- Datum: seam plane z = 0 on the lens axis, forward positive. The camera head's front surface is at z 1.8.
- The part closes the head round the lens, carries the cover glass and steadies the housing's front.
- Housing: recess Ø32.44 from z −0.2 forward; bore Ø31.4 behind it.
- Frame: two posts end at z −2, 12.7 mm above and below the axis, tapped M1.6 for 4 mm screws with heads Ø3.2 × 1.3.
- Glass: Ø30 × 0.7 on 0.05 mm film, flush with the front, printed black behind except over the opening. It should hide the screws.
- View: 86° in full, spreading from a Ø6 circle at z −2.5; nothing may enter it.
- The lens barrel, Ø11.8, comes forward to z −0.9. A foam ring, Ø19 outside and Ø13.2 inside, presses on the back at z 0.
- Light handling only, indoors.
- 100,000 needed yearly.

The view fixes the opening. At z 0.45 its edge has spread to 3 + 2.95 × tan 43° = 5.75 mm in radius. The aperture is Ø12.4, so 0.45 mm stays clear. In front of that the edge is bevelled at 53° from the axis, steeper than the view's 43°.

Moulded PC gives glass seat, aperture and screw pockets in a plain two-plate tool. The glass lies in a seat at z 1.05, within a rim that ends flush with it.

Two bosses on the back reach z −2 and rest on the posts, so the frame sets the depth. Under each head is a 1.4 mm floor, which leaves 2.6 mm of screw in the post. The heads end 0.4 mm below the glass.

A spigot ring, Ø31.2 and 2 mm long, fits the housing's bore with 0.1 mm all round and steadies its front. The back between aperture and bosses is flat, for the foam ring.

The part in CadQuery (millimetres):

```python
"""Bezel."""

import math
import cadquery as cq

TAPE = 0.05  # adhesive film under the glass
HEAD_ROOM_R = 15.7
BEZEL_R, BEZEL_T, BEZEL_SPIGOT, BEZEL_FLOOR = 16.1, 1.8, 2, 1.4  # the floor lies under its screws' heads
GLASS_D, GLASS_T, APERTURE_D = 30, 0.7, 12.4  # the aperture clears a view of 86 degrees by 0.45
BEZEL_SCREWS = [(0, 12.7), (0, -12.7)]  # into two posts of the frame, which so steadies the housing's front
M16_CLEAR = 1.8


def pegs(places, root, tip, d, draft):
    """Drafted round bosses or cored holes from root down to tip, d across at the tip."""
    return cq.Workplane("XY", origin=(0, 0, tip)).pushPoints(places).circle(d / 2).extrude(root - tip, taper=-draft)


seat, r, spigot = BEZEL_T - GLASS_T - TAPE, APERTURE_D / 2, HEAD_ROOM_R - 0.1
bezel = (
    cq.Workplane("XZ")
    .polyline([(r, 0), (spigot - 1.15, 0), (spigot - 1.1, -BEZEL_SPIGOT), (spigot - 0.1, -BEZEL_SPIGOT), (spigot, 0), (BEZEL_R, 0), (BEZEL_R - 0.03, BEZEL_T),
               (GLASS_D / 2 + 0.15, BEZEL_T), (GLASS_D / 2 + 0.1, seat), (r + 0.8, seat), (r, seat - 0.6)])
    .close()
    .revolve(360, (0, 0), (0, 1))
    .faces(">Z").edges(cq.selectors.RadiusNthSelector(-1)).fillet(0.3)
)
bezel = bezel.union(pegs(BEZEL_SCREWS, 0, -BEZEL_SPIGOT, 5.3, 1))
bezel = bezel.cut(pegs(BEZEL_SCREWS, seat, BEZEL_FLOOR - BEZEL_SPIGOT, 3.4, 1))  # the screws lie under the glass
bezel = bezel.cut(
    cq.Workplane("XY", origin=(0, 0, -BEZEL_SPIGOT)).pushPoints(BEZEL_SCREWS).circle(M16_CLEAR / 2).extrude(BEZEL_SPIGOT)
)

result = bezel
```
